Frame and still edge of a hand cutter for 32 mm cable, which loads the edge with 10 kN; 8,000 a year, used damp and oiled. Datum: blade pivot on the shear plane, handles towards −x, moving blade towards +z. It holds a 7 mm pivot screw at (0, 0), a 5 mm handle pin (6 kN) at (−52, 7.7) between ears 12.6 mm apart, 5 mm pins for a fixed handle, also 12.6 mm inside, at (−71.4, 41.2) and (−85.4, 42.2), M4 cover screws at (−53.4, 49.3) and (−47.2, 39.6), and a 1.6 mm lock wire's ends at (−57.6, 28.2). The wire's back leg must click into the blade's back at 209° when locked and at 181.5° when parked. The cover lies at z = 5.2; beneath it move a 46.1 mm radius blade, a swinging pawl, and a 7 mm wide pawl sliding at 114° through (−33.2, 32). Their 3.2 mm springs seat at (−54.3, 35) and (−41.7, 49.3). A 6 mm pawl pin circles the handle pin at 9 mm radius and must stop at 147.5° and 174°.

One piece must be edge, frame and pawl guide, so I forge it from O1 tool steel, mill it, harden it to 55 HRC and grind the face, bevel and bores. The blade is 7 mm thick below the shear plane. Walls rise 5.2 mm above it to carry the cover, which makes the tang 12.2 mm thick and leaves 0.2 mm beside each handle wall.

The throat is 33 mm wide for the 32 mm cable, with a 37° bevel on the back so that the shear face stays flat. The sliding pawl gets a 7.1 mm channel whose wall takes its load. The pocket's foot has a 1 mm radius against cracks.

A curved window 6.6 mm wide lets the pawl pin through, and its ends are the two stops. A boss stands up to the front ear, so the handle pin is supported over the full 12.2 mm. Its wall is only 1.7 mm at the thinnest, because the swinging pawl passes close by. The outside has 5° of draft.

CAD program (FreeCAD, mm):

```python
"""Fixed blade."""

import FreeCAD as App
import Part
from FreeCAD import Vector
from math import asin, atan2, cos, degrees, radians, sin, sqrt, tan


def polar(radius, angle, centre=(0, 0)):
    return (centre[0] + radius * cos(radians(angle)), centre[1] + radius * sin(radians(angle)))


def on(place, x=0, y=0):
    """A point of a piece, in the head's frame."""
    point = place.multVec(Vector(x, y, 0))
    return (point.x, point.y)


Z = Vector(0, 0, 1)
BLADE_T = 7
PAWL_T = 5
PLAY = 0.1
ROOM = PAWL_T + 2 * PLAY  # between fixed blade and cover
PIVOT, HINGE, EYE_R = (0, 0), (-52, 7.7), 6.75
PIVOT_D, PIN_D = 7, 5  # the screw's shoulder and the handle pin
CRANK_D = 6
CRANK_R, CRANK_ANGLE = 9, 151  # near the line of centres, so that the pawl turns with the sector and its teeth share the load
SQUEEZE, OPEN = -3.5, 23  # the handle's travel: one tooth, with some to spare at each end
BEVEL, LAND = 37, 0.2
THROAT_R, THROAT_ANGLE, MOUTH_ANGLE = 16.5, 135.5, 177  # the forged mouth is 1 wider than the cable
THROAT, MOUTH_R = polar(EYE_R + THROAT_R, THROAT_ANGLE), EYE_R + 2 * THROAT_R
HOOK_BEVEL = [(THROAT, THROAT_R, -24, 215)]  # on the back
TIP_R = 46.1
HOLD_ANGLE = 114
HOLD_W = 7
HOLD_L = 12.3
HOLD = App.Placement(Vector(*polar(TIP_R, 136), 0), App.Rotation(Z, HOLD_ANGLE))
DRIVE_SEAT, HOLD_SEAT = ((-48.8, 25.5), 120, 11), (on(HOLD, HOLD_L, 0.8), HOLD_ANGLE, 7)  # a spring's foot, direction and length
SEAT_W = 4.8
SEAT_R = 1.05
SEAT_FLARE = 16  # the drive pawl's spring leans as the pawl strokes, so both its seats open to one side
BLADE_SEATS = [(polar(length, angle, foot), angle + 180, length, flare) for (foot, angle, length), flare in ((DRIVE_SEAT, SEAT_FLARE), (HOLD_SEAT, 0))]
DRAFT, PARTING, HOOK_START = 5, -1.2, -35
HOOK = [polar(EYE_R, HOOK_START), (17.4, 12.8, 15), (17.4, 47.9, 29.5), (-59, 53.4, 1.5), (-59.3, 48.7, 1.5), (-89.3, 50.8, 3),
        (-90.6, 32.2, 3), (-65.2, 30.3, 2), (-65.2, 1.9, 3), (*polar(MOUTH_R, MOUTH_ANGLE), 1.5)]
RELIEF, RELIEF_W, RELIEF_DEEP, RELIEF_LEAN = [(-17.5, 43), (4.3, 35.3), (10.1, 16.6)], 7.4, 1, 20
CHANNEL = [(*on(HOLD, x, side * (HOLD_W + PLAY) / 2), r) for x, side, r in ((2.2, -1, 0.6), (16, -1, 2.1), (16, 1, 2.1), (-0.7, 1, 0.3))]
POCKET = [(-27.5, 60), (-27.5, 38.1, 1), *CHANNEL, (-38.2, 27.4, 0.6), (-44.1, 36.4, 3), (-61.5, 20.5, 2.5), (-72, 20.5)]
BOSS = [(-47.8, -3), (-46.2, 11.9, 2), (-56.2, 11.9, 4.2), (-56.2, -3)]  # backs the handle pin up to the front ear
POCKET_FOOT_R, WINDOW_W = 1, CRANK_D + 0.6
COVER_SCREWS = [(-53.4, 49.3), (-47.2, 39.6)]
M4_CLEAR = 4.3
FIXED = App.Placement(Vector(-71.4, 41.2, 0), App.Rotation(Z, -4))
HOLE_PITCH = 14
TANG_PIN_D = 5
BAIL = (-57.6, 28.2)
BAIL_ANGLE = 209
BAIL_SWING = -27.5
BAIL_HOLE_D = 2
BAIL_DEEP = 2.5
DETENT_D = 2
DETENT_DEEP = 0.4
DETENT_L = 10


def line_edge(start, end):
    return Part.LineSegment(start, end).toShape()


def arc_edge(start, middle, end):
    return Part.Arc(Vector(*start), Vector(*middle), Vector(*end)).toShape()


def row(corners):
    """The edges along a row of corners, rounded at those that have a radius."""
    points = [Vector(*c[:2]) for c in corners]
    edges, start = [], points[0]
    for i in range(1, len(points) - 1):
        corner = points[i]
        if len(corners[i]) < 3:
            edges.append(line_edge(start, corner))
            start = corner
            continue
        radius = corners[i][2]
        back = (points[i - 1] - corner).normalize()
        ahead = (points[i + 1] - corner).normalize()
        half = back.getAngle(ahead) / 2
        reach = radius / tan(half)
        middle = corner + (back + ahead).normalize() * (radius / sin(half) - radius)
        edges.append(line_edge(start, corner + back * reach))
        start = corner + ahead * reach
        edges.append(arc_edge(corner + back * reach, middle, start))
    edges.append(line_edge(start, points[-1]))
    return edges


def outline(corners):
    """A closed outline; its first corner is sharp."""
    return row([*corners, corners[0]])


def prism(edges, height):
    return Part.Face(Part.Wire(edges)).extrude(Vector(0, 0, height))


def leaning_walls(edges, inset, rise):
    """The walls on a counterclockwise outline, leaning in by inset over their rise."""

    def top(foot, tangent):
        return foot + Vector(-tangent.y * inset, tangent.x * inset, rise)

    walls = []
    for edge, following in zip(edges, edges[1:] + edges[:1]):
        first, last = edge.FirstParameter, edge.LastParameter
        start, end = edge.valueAt(first), edge.valueAt(last)
        start_top, end_top = top(start, edge.tangentAt(first)), top(end, edge.tangentAt(last))
        curve = edge.Curve
        if isinstance(curve, Part.Circle):
            walls.append(line_edge(start, start_top).revolve(curve.Center, curve.Axis, degrees(last - first)))
        else:
            walls.append(Part.Face(Part.makePolygon([start, end, end_top, start_top, start])))
        # a hollow corner opens as the walls lean back from it
        turn = edge.tangentAt(last).cross(following.tangentAt(following.FirstParameter)).z
        if turn < -1e-6:
            walls.append(line_edge(end, end_top).revolve(end, Vector(0, 0, -1), degrees(asin(-turn))))
    return walls


def drafted(edges, parting, low, high, angle=DRAFT):
    """A forged outline: widest at the parting, leaning in towards both dies."""
    faces = []
    for rise in (low - parting, high - parting):
        if rise == 0:
            faces.append(Part.Face(Part.Wire(edges)))
            continue
        walls = leaning_walls(edges, abs(rise) * tan(radians(angle)), rise)
        rim = [e for wall in walls for e in wall.Edges if all(abs(v.Z - rise) < 1e-6 for v in e.Vertexes)]
        faces += [*walls, Part.Face(Part.Wire(rim))]
    return Part.makeSolid(Part.Shell(faces)).translated(Vector(0, 0, parting))


def bevel(centre, radius, start, end, up):
    """What the wheel takes from a blade behind an arc of its edge."""
    low, high, reach = up * LAND, up * (LAND + 8), 8 / tan(radians(BEVEL))
    corners = [(radius - 2, low), (radius, low), (radius + reach, high), (radius - 2, high), (radius - 2, low)]
    profile = Part.Face(Part.makePolygon([Vector(x, 0, z) for x, z in corners]))
    ring = profile.revolve(Vector(0, 0, 0), Z, end - start)
    return ring.rotated(Vector(0, 0, 0), Z, start).translated(Vector(*centre, 0))


def slot_arc(centre, radius, start, end, width):
    """A round-ended slot along an arc, counterclockwise from start to end."""
    inner, outer, middle = radius - width / 2, radius + width / 2, (start + end) / 2
    return [
        arc_edge(polar(outer, start, centre), polar(outer, middle, centre), polar(outer, end, centre)),
        arc_edge(polar(outer, end, centre), polar(width / 2, end + 90, polar(radius, end, centre)), polar(inner, end, centre)),
        arc_edge(polar(inner, end, centre), polar(inner, middle, centre), polar(inner, start, centre)),
        arc_edge(polar(inner, start, centre), polar(width / 2, start - 90, polar(radius, start, centre)), polar(outer, start, centre)),
    ]


def hook_outline():
    *corners, (x, y, radius) = HOOK
    # the last corner lies between a line and the arc of the mouth
    corner = Vector(x, y)
    along = (corner - Vector(*corners[-1][:2])).normalize()
    across = Vector(-along.y, along.x)
    height = corner.dot(across) + radius
    centre = across * height - along * sqrt((MOUTH_R + radius) ** 2 - height ** 2)
    lip = centre - across * radius
    mouth = centre * (MOUTH_R / (MOUTH_R + radius))
    return [
        *row([*corners, (lip.x, lip.y)]),
        arc_edge(lip, centre + (corner - centre).normalize() * radius, mouth),
        arc_edge(mouth, polar(MOUTH_R, (MOUTH_ANGLE + THROAT_ANGLE) / 2), polar(MOUTH_R, THROAT_ANGLE)),
        arc_edge(polar(MOUTH_R, THROAT_ANGLE), polar(THROAT_R, THROAT_ANGLE - 90, THROAT), polar(EYE_R, THROAT_ANGLE)),
        arc_edge(polar(EYE_R, THROAT_ANGLE), polar(EYE_R, (THROAT_ANGLE + 360 + HOOK_START) / 2), polar(EYE_R, HOOK_START)),
    ]


def pocket():
    """All that lies at the shear plane: the room of sector and pawls."""
    room = prism(outline([*POCKET, (-72, -12), (25, -12), (25, 60)]), ROOM).cut(prism(outline(BOSS), ROOM))
    floor = min(room.Faces, key=lambda face: face.CenterOfMass.z)
    return room.makeFillet(POCKET_FOOT_R, floor.Edges)


def seat(floor, angle, length, flare):
    """The notch that takes one end of a pawl spring, from its floor outward; its right wall leans by flare."""
    half, lean = SEAT_W / 2, length * tan(radians(flare))
    notch = outline([(length, half), (0, half, SEAT_R), (0, -half, SEAT_R), (length, -half - lean)])
    return prism(notch, ROOM).rotated(Vector(0, 0, 0), Z, angle).translated(Vector(*floor, 0))


def window():
    """The pawl pin's curved window, open to the rear; its ends stop the handle."""
    spare = degrees((WINDOW_W - CRANK_D) / 2 / CRANK_R)
    start, end = CRANK_ANGLE + SQUEEZE + spare, CRANK_ANGLE + OPEN - spare
    x, y = polar(CRANK_R, end, HINGE)
    rear = Part.makeBox(WINDOW_W, WINDOW_W, BLADE_T, Vector(x - WINDOW_W, y - WINDOW_W / 2, -BLADE_T))
    return prism(slot_arc(HINGE, CRANK_R, start, end, WINDOW_W), -BLADE_T).fuse(rear)


def relief_outline():
    circle = arc_edge(*RELIEF).Curve
    centre = circle.Center
    end, start = [degrees(atan2(y - centre.y, x - centre.x)) for x, y in (RELIEF[0], RELIEF[-1])]
    return slot_arc((centre.x, centre.y), circle.Radius, start, end, RELIEF_W)


TANG_PINS = [on(FIXED), on(FIXED, -HOLE_PITCH)]

blade = drafted(hook_outline(), PARTING, -BLADE_T, ROOM).cut(pocket())
for place in BLADE_SEATS:
    blade = blade.cut(seat(*place))
blade = blade.cut(drafted(relief_outline(), 0, -RELIEF_DEEP, 0, RELIEF_LEAN))
blade = blade.cut(window())
for arc in HOOK_BEVEL:
    blade = blade.cut(bevel(*arc, -1))
for centres, d in [([PIVOT], PIVOT_D), ([HINGE], PIN_D), (COVER_SCREWS, M4_CLEAR), (TANG_PINS, TANG_PIN_D)]:
    for centre in centres:
        blade = blade.cut(Part.makeCylinder(d / 2, 4 * BLADE_T, Vector(*centre, -2 * BLADE_T)))
for z in (ROOM, -BLADE_T):
    blade = blade.cut(Part.makeCylinder(BAIL_HOLE_D / 2, 2 * BAIL_DEEP, Vector(*BAIL, z - BAIL_DEEP)))
for angle in (BAIL_ANGLE, BAIL_ANGLE + BAIL_SWING):
    start = Vector(*BAIL, DETENT_DEEP - BLADE_T - DETENT_D / 2)
    blade = blade.cut(Part.makeCylinder(DETENT_D / 2, DETENT_L, start, Vector(*polar(1, angle), 0)))

result = blade.removeSplitter()
Part.show(result)
```
